Greased pins join a forklift's tilt cylinders to frame and mast. Each pin must neither turn nor slide out, yet come out for service with one tool.

- Pin: 29.95 mm in diameter, in a 30.3 mm hole. Its outer end steps down to 24 mm for the last 5 mm, and the step lies level with the surrounding steel face.
- The steel has one M8 thread, 24 mm across and 22 mm down from the pin's axis. The button-head screw has a 14 mm head.
- Cylinder force 35 kN; friction in the eye up to 0.15.
- A grease nipple in the pin's end must stay reachable.
- 480 a year.

Friction tries to turn the pin with 35 kN x 0.15 x 15 mm = 79 N m. The screw sits √(24² + 22²) = 32.6 mm from the axis, so it must resist 2.4 kN. On a 5 mm plate that presses the hole's edge with 2,400 / (8 x 5) = 60 MPa. S235 is enough.

The plate is as thick as the pin's reduced end is long. It fits over that end through a 24.3 mm hole and finishes flush, with the nipple in the open. Joined there by a weld, pin and keeper come out as one piece once the screw is undone.

Around the pin the plate reaches at least 24 mm from the axis. It therefore covers the 30.3 mm hole and stops the pin going in too far. From there it tapers to about 29 mm at the screw, which still seats the 14 mm head. The 9 mm screw hole allows for drilling error.

The part in CadQuery (millimetres):

```python
"""Pin keeper, drawn with the pin's axis at the origin and turned so that the screw lies on +x."""

import math
import cadquery as cq


def keeper_screw(pin):
    return (pin[0] + 24, pin[1] - 22)


dx, dz = keeper_screw((0, 0))
reach = math.hypot(dx, dz)

result = (
    cq.Workplane("XY")
    .polyline([(-26, -34), (reach + 13, -10), (reach + 13, 10), (-26, 34)])
    .close()
    .extrude(5)
    .edges("|Z and <X")
    .fillet(22)
    .edges("|Z and >X")
    .fillet(9)
    .faces(">Z")
    .workplane(origin=(0, 0, 0))
    .hole(24.3)
    .pushPoints([(reach, 0)])
    .hole(9)
)
```
